- Connects one battery lead of a drone to its power board.
- Board: 2 mm thick, with nine plated holes of 1.85 mm in a square grid, 4.435 mm apart. Datum: the middle hole, on the board's top face.
- Lead: a ring lug with a flat palm 11 mm wide and 2 mm thick, with a 5.3 mm hole, held by an M5 x 8 screw.
- Neighbour: the other pole's terminal, 26 mm away between centres.
- Current: about 53 A in steady flight and 188 A for short bursts.
- The joint is tightened with a hex key and must not twist off the board. Vibration throughout.
- 800 a year.

At 188 A the current should spread over all nine holes, which makes 21 A each. So the terminal is one brass block with nine pins in one piece with it, tinned for soldering. The pins are 1.13 mm square, 1.6 across their corners, and so enter the 1.85 mm holes with room for solder. They are 3 mm long and stand 1 mm out under the board for a fillet. Nine soldered pins also resist the twist of the key.

The block is 10 x 10 mm, which brings the outer pins flush with its sides and leaves 16 mm to the other pole. The M5 x 8 screw loses 2 mm in the lug, so 6 mm enter the block. So the thread must be 6.5 mm deep, over a closed bottom that keeps the screw off the board.

This sets the block's height at 11 mm. A block of 7 mm has room for a hole of 6.5 mm, but the tap's lead takes up the last 2 to 3 pitches of 0.8 mm, so only 4 to 5 mm would get full thread. The screw would jam before it clamps the lug, and a loose lug overheats at 188 A. In 11 mm, a 4.2 mm drill goes 8.9 mm deep, plus 1.3 mm for its point. That gives the full 6.5 mm of thread, and 0.8 mm stays closed under the drill's point.

CAD program (OpenSCAD, mm):

```openscad
// Terminal.

$fn = 96;

BOARD_T = 2;
TERMINAL = [10, 11];
TERMINAL_THREAD = 6.5;  // full thread
TERMINAL_DRILL = [4.2, 8.9];  // three pitches deeper, for the tap's lead; the drill's point, not drawn, takes 1.3 more
TERMINAL_PITCH = 4.435;
eps = 0.01;

width = TERMINAL[0];
high = TERMINAL[1];
pin = width - 2 * TERMINAL_PITCH;
pin_length = BOARD_T + 1;

// A round hole down from the top.
module drilled(d, depth) {
    translate([0, 0, high - depth])
        cylinder(d = d, h = depth + eps);
}

difference() {
    union() {
        translate([-width / 2, -width / 2, 0])
            cube([width, width, high]);
        for (x = [-1:1], y = [-1:1])
            translate([x * TERMINAL_PITCH - pin / 2, y * TERMINAL_PITCH - pin / 2, -pin_length])
                cube([pin, pin, pin_length + eps]);
    }
    drilled(5, TERMINAL_THREAD);
    drilled(TERMINAL_DRILL[0], TERMINAL_DRILL[1]);
}
```
